A robot vacuum's suction fan needs its wheel, to give about 200 Pa at 1.6 l/s from a small motor. Datum: the motor's front face, z = 0, with z up along the shaft, mm.

- Shaft Ø2, knurled, ending at z = 8; 9,000 rpm anticlockwise from above; 0.8 mN m.
- Under it: a motor cup Ø27.8 with its top at z = 1.5, and two screw heads up to z = 3.1 within radius 10.5.
- Chamber: floor at z = -2.5, roof at z = 8.2, wall at radius 29 or more.
- Air enters from above through an eye of Ø38. A lip round the eye, between radii 20.8 and 22, hangs down to z = 6.4 to stop air from shorting back.
- A finger guard lies over the eye at z = 9.1.
- It must run smoothly without balancing.
- 200,000 a year.

At 9,000 rpm a 54 mm wheel has a tip speed of 25 m/s. That gives ρu² of about 780 Pa, so 200 Pa is within reach, and 2 mm remain to the chamber wall. Fourteen vanes, 1.2 mm thick, sweep back 24 degrees.

The disc is a cone, 1.2 mm thick measured upright and 0.93 mm square to its steepest part, which clears the screw heads by 1 mm. It ends at radius 22. The top ring begins just outside that radius. Disc and ring never overlap in plan, so a closed-looking wheel leaves a plain two-part mould without slides. The ring also surrounds the cover's lip with about 0.5 mm of radial gap.

PP is light and strong enough: the ring's hoop stress is about 900 x 25.4² = 0.6 MPa. It is injection moulded through the middle of the hub, which fills it evenly for balance.

The 1.96 mm bore grips the knurled shaft. It is blind, so the shaft's end sets the wheel's height.

The model, in CadQuery:

```python
"""Impeller. Backward-curved vanes between a conical disc and a ring that lies outside it, so that it leaves a plain mould.

Heights count from the floor under the robot: the motor's front face, z = 0 in the brief, is at 23 here.
"""

import math
import cadquery as cq

DRAFT = 1
PRESS_D = 1.96
HUB_D = 5
FAN_MOTOR_Z = 23
EYE_LIP_Z = 29.4
IMPELLER_D, VANES, VANE_T, VANE_R, VANE_SWEEP, DISC_R, IMPELLER_Z, SHROUD_Z = 54, 14, 1.2, 17.5, 24, 22, 21.2, 29.2
IMPELLER_CONE = [(2.4, 29.3), (11, 27), (14.6, 25.2), (19.5, IMPELLER_Z)]  # underside, clear of the motor's screws
IMPELLER_EYE = [(0, IMPELLER_Z), (DISC_R, IMPELLER_Z), (DISC_R + 0.7, SHROUD_Z + 3), (0, SHROUD_Z + 3)]  # what lies inside the ring
MOTOR_300_SHAFT = 8
IMPELLER_TOP_Z = FAN_MOTOR_Z + MOTOR_300_SHAFT + 0.8


def polar(r, angle):
    return r * math.cos(math.radians(angle)), r * math.sin(math.radians(angle))


def lean(height, angle=DRAFT):
    return abs(height) * math.tan(math.radians(angle))


def turned(*profile):
    """A profile of (radius, height) corners, revolved about z."""
    return cq.Workplane("XZ").polyline(profile).close().revolve(360, (0, 0, 0), (0, 1, 0))


def pin(d, z0, z1, angle=0):
    """A round of diameter d at height z0, which widens by the draft angle on its way to z1."""
    return turned((0, z0), (d / 2, z0), (d / 2 + lean(z1 - z0, angle), z1), (0, z1))


def bore(d, mouth, end, chamfer_size=0.3):
    """A hole with a lead-in at its mouth."""
    step = math.copysign(chamfer_size, end - mouth)
    return turned((0, mouth), (d / 2 + chamfer_size, mouth), (d / 2, mouth + step), (d / 2, end), (0, end))


tip_r, top = IMPELLER_D / 2, SHROUD_Z + 1.2

# centre line of one vane
start = cq.Vector(VANE_R, 0)
middle = cq.Vector(*polar((VANE_R + tip_r) / 2 - 0.2, -0.4 * VANE_SWEEP))
end = cq.Vector(*polar(tip_r - 0.8, -VANE_SWEEP))
spine = cq.Edge.makeThreePointArc(start, middle, end)


def vane_outline(z, half):
    """The round-ended outline of a vane at height z, half its thickness to each side of the centre line."""
    centre = spine.arcCenter()

    def side(point, distance):
        return point + (point - centre).normalized() * distance

    first = side(start, half)
    return (
        cq.Workplane("XY", origin=(0, 0, z))
        .moveTo(first.x, first.y)
        .threePointArc(side(middle, half), side(end, half))
        .threePointArc(end + spine.tangentAt(1) * half, side(end, -half))
        .threePointArc(side(middle, -half), side(start, -half))
        .threePointArc(start - spine.tangentAt(0) * half, first)
        .close()
        .val()
    )


def vanes(z0, z1):
    """The vanes, full at height z0 and drawn in by the draft angle on their way to z1."""
    outlines = [vane_outline(z0, VANE_T / 2), vane_outline(z1, VANE_T / 2 - lean(z1 - z0))]
    vane = cq.Solid.makeLoft(outlines, True)
    return cq.Workplane("XY").newObject(
        [vane.rotate(cq.Vector(0, 0, 0), cq.Vector(0, 0, 1), i * 360 / VANES) for i in range(VANES)]
    )


eye = turned(*IMPELLER_EYE)
outer = pin(IMPELLER_D, SHROUD_Z, top).union(vanes(SHROUD_Z, IMPELLER_Z)).cut(eye)

disc = turned(
    (0, IMPELLER_Z),
    *[(r, z + 1.2) for r, z in [(0, IMPELLER_CONE[0][1] + 0.6), *IMPELLER_CONE]],
    (tip_r, IMPELLER_Z + 1.2),
    (tip_r, IMPELLER_Z),
)
impeller = (
    disc.union(vanes(IMPELLER_Z, EYE_LIP_Z - 0.8))
    .intersect(eye)
    .cut(turned((0, IMPELLER_Z), (0, IMPELLER_CONE[0][1]), *IMPELLER_CONE))
    .union(outer)
    .union(pin(HUB_D - 0.3, FAN_MOTOR_Z + 2, IMPELLER_TOP_Z, DRAFT))
    .cut(bore(PRESS_D, FAN_MOTOR_Z + 2, FAN_MOTOR_Z + MOTOR_300_SHAFT))  # blind: the shaft's end sets the impeller's height
)

result = impeller
```
